A round sheet guard covers the source of a plasma cleaner and ends just before an upright aluminium block. This part fixes the guard's right half to that block. Positions are measured from the source axis.

- **Guard:** DC01 steel, 70 mm outside, 0.91 mm thick. Its rear edge is 0.91 mm from the block, and the joint to it is permanent.
- **Block:** extends 36 mm to the right and 45 mm up and down. It has M3 threads 14.5 mm to the right, 36.5 mm above and below. The washers are 7 mm wide.
- **Gas port:** a neck of 9.75 mm radius rises from the axis, with a wider head from 44 mm up. The guard slides forward past the neck and under the head.
- **Load:** three times the guard's 0.11 kg, or 3.2 N.
- **Surroundings:** room air, within reach of hands.
- **Number:** 300 a year.

One flat plate does this, laser-cut from the guard's own steel in the same 0.91 mm. Equal sheets take the weld's heat alike, and this thickness just fills the space before the block.

The plate's inner edge follows the guard's bore, so the guard's end rests on it over its full wall. At the height of the axis only 1.9 mm of plate remain. This strip keeps the upper and lower corners in one piece.

The slots are 3.4 mm wide for M3 and run 7 mm sideways between centres, with the screws at their inner ends. There the washers clear the guard's outside by 0.8 mm.

Toward the gas port the plate stops 10.5 mm from the middle, which leaves 0.75 mm to the neck. It reaches 43.5 mm up, so it passes under the port's head. On the right it ends flush with the block, its corners cut off by 3 mm to spare hands.

The model, in CadQuery:

```python
"""Guard flange."""

import math

import cadquery as cq

BLOCK_W = 72
M3_CLEAR = 3.4
GUARD_D = 70
GUARD_T = 0.91
EAR_IN = 10.5
EAR_TOP = 43.5
EAR_CORNER = 3
EAR_SCREW_X, EAR_SCREW_Z, EAR_SLOT = 14.5, 36.5, 7

out = BLOCK_W / 2
bore_r = GUARD_D / 2 - GUARD_T
bore_y = math.sqrt(bore_r**2 - EAR_IN**2)  # where the bore meets the ears' inner edges
slot_x = EAR_SCREW_X + EAR_SLOT / 2

# The plate behind the guard, with a screw slot in each ear
flange = (
    cq.Workplane("XY")
    .moveTo(EAR_IN, -bore_y)
    .threePointArc((bore_r, 0), (EAR_IN, bore_y))
    .lineTo(EAR_IN, EAR_TOP)
    .lineTo(out - EAR_CORNER, EAR_TOP)
    .lineTo(out, EAR_TOP - EAR_CORNER)
    .lineTo(out, -(EAR_TOP - EAR_CORNER))
    .lineTo(out - EAR_CORNER, -EAR_TOP)
    .lineTo(EAR_IN, -EAR_TOP)
    .close()
    .extrude(GUARD_T / 2, both=True)
)
slots = (
    cq.Workplane("XY")
    .pushPoints([(slot_x, EAR_SCREW_Z), (slot_x, -EAR_SCREW_Z)])
    .slot2D(EAR_SLOT + M3_CLEAR, M3_CLEAR)
    .extrude(GUARD_T, both=True)
)

result = flange.cut(slots)
```
